Each tripod leg needs a head that joins its top tube to the hub: 90,000 a year. Use the leg's axis as datum, with height 0 at the pivot.

The tube is a hexagon 24 mm across flats with a 1 mm wall and 2.5 mm corners. Its top is at −22, and it has a 4 mm hole in the flat facing the hub, 6 mm below the top. The next tube slides inside it, up to −23.

The pivot is a 6.4 mm barrel, 3 mm outward of the leg's axis. It passes through two ears, 30 mm apart at the pivot and opening downward by 0.6° each. A screw draws them together, and this should give the hinge some drag without side play. A roof lies 18.3 mm above the pivot. The hub's wall stands 16.5 mm inward of the pivot and ends 19 mm below it; the ears reach no lower. The leg swings from vertical to 23.5° outward.

Standing load is 24 N, a knock 150 N along the leg. Drawing out the sections pulls with about 20 N.

The tube's end pushes on a shoulder at −22, so a 150 N knock goes straight into the moulding: about 2 MPa under the 78 mm² of tube. The snap only has to resist the 20 N pull. It is a pip on a 1.6 mm tongue that enters the tube's hole; lifting the tongue frees the tube.

The socket is 27 mm deep with about 3 mm of wall. Extrusions vary, so it has 0.3 mm of room across flats, and twelve crush ribs take up the play.

The head's top is round about the pivot, 17.5 mm in radius, and clears the roof by at least 0.8 mm at every angle. Its cheeks are 30 mm apart at the pivot and lean 0.6°, set for the middle of the swing. The screw can then pull the ears flat onto them.

Glass-filled nylon is moulded with the head cored from both sides. A 2.6 mm middle web, thin ribs and a boss round the pivot remain, and the ears hide them.

CAD program (CadQuery, mm):

```python
"""Hinge cap. z = 0 at the pivot, on the leg's axis. The head is cored from both sides, which the hub's ears hide.
Its cheeks lean with the ears' draft: it enters narrow end first, and the pivot screw draws the ears flat on it."""

from math import cos, radians, sin, sqrt, tan
import cadquery as cq

DRAFT = 0.6
WIDEST = 23.5
LEG_INSET = 3
UPPER_AF = 24
CORNER = 2.5
TUBE_WALL = 1
TUBE_TOP = 22
CAP_TOP, CAP_W, CAP_SHOULDER, CAP_END, CAP_WALL, CAP_BAND = 17.5, 30.4, 19.5, 49, 3, 43.5
PIVOT_HOLE = 6.5
SEAT_PLAY, CRUSH, CRUSH_AT = 0.3, 0.04, 4.1  # a tube's end has play in its moulding, which crush ribs take up
CATCH, CATCH_D, CATCH_AT, TONGUE_L, TONGUE_T, TONGUE_ROOM = 0.8, 4, 6, 18, 1.6, 6.8  # snap that keeps the cap on its tube
EAR_IN = 15


def hexagon(af, corner=CORNER):
    """A leg's section, with flats toward x."""
    r = af / sqrt(3)
    points = [(r * cos(radians(30 + 60 * i)), r * sin(radians(30 + 60 * i))) for i in range(6)]
    return cq.Sketch().polygon(points + points[:1]).vertices().fillet(corner).reset()


def crush_rib(length, flank):
    """Its crest runs along z from 0, narrowing for draft, and its body lies toward +x. A ramp at its end meets the tube first."""

    def section(crest):
        return [(0, -crest), (0.6, -crest - flank), (0.6, crest + flank), (0, crest)]

    rib = (
        cq.Workplane("XY")
        .polyline(section(0.4)).close()
        .workplane(offset=length)
        .polyline(section(0.03)).close()
        .loft(ruled=True)
    )
    ramp = (
        cq.Workplane("XZ")
        .polyline([(-0.5, length - 6), (1, length + 3), (-0.5, length + 3)]).close()
        .extrude(3, both=True)
    )
    return rib.cut(ramp)


def catch_room(af):
    """The slot round a socket's tongue and the recess that thins it, which a side core forms."""
    side = cq.Workplane("YZ", origin=(af / 2 - CATCH, 0, 0))
    tongue = (
        side.center(0, TONGUE_L)
        .slot2D(2 * (TONGUE_L - CATCH_AT) + CATCH_D - 0.2, CATCH_D - 0.2, 90)
        .extrude(30)
    )
    recess = (
        cq.Workplane("XY")
        .box(30, TONGUE_ROOM, TONGUE_L, centered=(False, True, False))
        .translate((af / 2 + SEAT_PLAY + TONGUE_T, 0, 0))
    )
    return (
        cq.Workplane("YZ", origin=(af / 2 - CATCH, 0, 0))
        .center(0, TONGUE_L / 2)
        .rect(TONGUE_ROOM, TONGUE_L)
        .extrude(30)
        .cut(tongue)
        .union(recess)
    )


def socket(af, depth):
    # The room for a tube's end, from its shoulder at z = 0. Ribs grip the tube; the pip of a tongue on +x snaps into its hole
    face, low, high = af / 2, CATCH_AT - CATCH_D / 2, CATCH_AT + CATCH_D / 2
    pip_round = (
        cq.Workplane("YZ", origin=(face - 1, 0, 0))
        .center(0, CATCH_AT)
        .circle(CATCH_D / 2 - 0.1)
        .extrude(2)
    )
    pip = (
        cq.Workplane("XZ")
        .polyline([(face + 1, low), (face - CATCH, low), (face - CATCH, low + 1.2), (face + SEAT_PLAY, high), (face + 1, high)])
        .close()
        .extrude(CATCH_D, both=True)
        .intersect(pip_round)
    )
    room = cq.Workplane("XY").placeSketch(hexagon(af + SEAT_PLAY)).extrude(depth, taper=-DRAFT)
    rib = crush_rib(depth, 0.3)
    for i in range(6):
        for y in (CRUSH_AT, -CRUSH_AT):
            room = room.cut(rib.translate((face - CRUSH, y, 0)).rotate((0, 0, 0), (0, 0, 1), 60 * i))
    return room.cut(pip).union(catch_room(af))


half, pivot = UPPER_AF / 2 + CAP_WALL, (LEG_INSET, 0, 0)
crown, top, back = (
    (LEG_INSET + CAP_TOP * cos(radians(turn)), CAP_TOP * sin(radians(turn))) for turn in (88, 108, 128)
)
lean = tan(radians(DRAFT))

side = (
    cq.Workplane("XY")
    .moveTo(half - 0.3, -0.5 - CAP_SHOULDER)
    .lineTo(-12, -0.5 - CAP_SHOULDER)
    .lineTo(-11.5, 0)
    .lineTo(*back)
    .threePointArc(top, crown)
    .threePointArc((13.3, 0), (half + 0.3, 1.5 - CAP_SHOULDER))
    .close()
    .extrude(CAP_W / 2, taper=DRAFT)
)

# The pocket is drawn from its mouth at z = 0, then turned over into the cheek
pocket_depth = CAP_W / 2 - 1.3
widening = pocket_depth * lean
pocket_corner = (
    cq.Workplane("XY")
    .moveTo(0, 3 - CAP_SHOULDER)
    .lineTo(7, 3 - CAP_SHOULDER)
    .threePointArc((11.2, -13.5), (10.2812, -4.4974))
    .lineTo(0, -4.4974)
    .close()
    .extrude(pocket_depth, taper=DRAFT)
)
boss = cq.Workplane(obj=cq.Solid.makeCone(5.3, 5.3 + widening, pocket_depth, cq.Vector(*pivot), cq.Vector(0, 0, 1)))
cross_rib = (
    cq.Workplane("YZ")
    .polyline([(-1.1, 0), (1.1, 0), (1.1 + widening, pocket_depth), (-1.1 - widening, pocket_depth)])
    .close()
    .extrude(20, both=True)
)
down_rib = (
    cq.Workplane("XZ", origin=pivot)
    .polyline([(-1.2, 0), (1.2, 0), (1.2 + widening, pocket_depth), (-1.2 - widening, pocket_depth)])
    .close()
    .extrude(20)
)
pocket = (
    cq.Workplane("XY")
    .moveTo(12.3117, -9.38)
    .threePointArc((10.1, 2.5), (3, 13.6))
    .lineTo(-1, 14.4)
    .lineTo(-6, 11.8)
    .lineTo(-9, -0.5)
    .lineTo(-9.5, 3 - CAP_SHOULDER)
    .lineTo(7, 3 - CAP_SHOULDER)
    .close()
    .extrude(pocket_depth, taper=DRAFT)
    .union(pocket_corner)
    .cut(boss)
    .cut(cross_rib)
    .cut(down_rib)
    .mirror("XY")
    .translate((0, 0, CAP_W / 2))
)

pivot_hole = cq.Workplane(
    obj=cq.Solid.makeCone(PIVOT_HOLE / 2, PIVOT_HOLE / 2 + CAP_W * lean, CAP_W, cq.Vector(*pivot), cq.Vector(0, 0, 1))
)
turn = radians(WIDEST / 2)
cheek = cq.Plane(origin=(LEG_INSET, 0, EAR_IN), normal=(lean * sin(turn), lean * cos(turn), 1))
head = (
    side.cut(pocket)
    .cut(pivot_hole)
    .cut(cq.Workplane(cheek).rect(100, 100).extrude(10))
    .mirror("XY", union=True)
    .rotate((0, 0, 0), (1, 0, 0), 90)
)

# its flats are crowned for draft
sleeve = hexagon(2 * half, CORNER + 1).polygon(
    [(half, 0), (half - 0.25, 20), (0.25 - half, 20), (-half, 0), (0.25 - half, -20), (half - 0.25, -20), (half, 0)],
    mode="i",
)
band = cq.Workplane("XY", origin=(0, 0, -CAP_BAND)).placeSketch(sleeve).extrude(CAP_BAND)
rim = band.faces("<Z").wires().val().translate(cq.Vector(0, 0, CAP_BAND))
end = cq.Solid.makeLoft(
    [
        rim.scale(1.025).translate(cq.Vector(0, 0, -CAP_BAND)),
        rim.scale(0.93).translate(cq.Vector(0, 0, -CAP_END)),
    ]
)
tube_room = socket(UPPER_AF, CAP_END - TUBE_TOP).rotate((0, 0, 0), (0, 1, 0), 180).translate((0, 0, -TUBE_TOP))
bore = (
    cq.Workplane("XY", origin=(0, 0, -TUBE_TOP))
    .placeSketch(hexagon(UPPER_AF - 2 * TUBE_WALL))
    .extrude(0.8 - CAP_SHOULDER + TUBE_TOP, taper=3)
)

result = (
    cq.Workplane("YZ")
    .polyline([(0, -CAP_SHOULDER), (-20, -0.25 - CAP_SHOULDER), (-20, -CAP_END), (20, -CAP_END), (20, -0.25 - CAP_SHOULDER)])
    .close()
    .extrude(20, both=True)
    .intersect(band)
    .union(head)
    .union(cq.Workplane(obj=end))
    .cut(tube_room)
    .cut(bore)
)
```
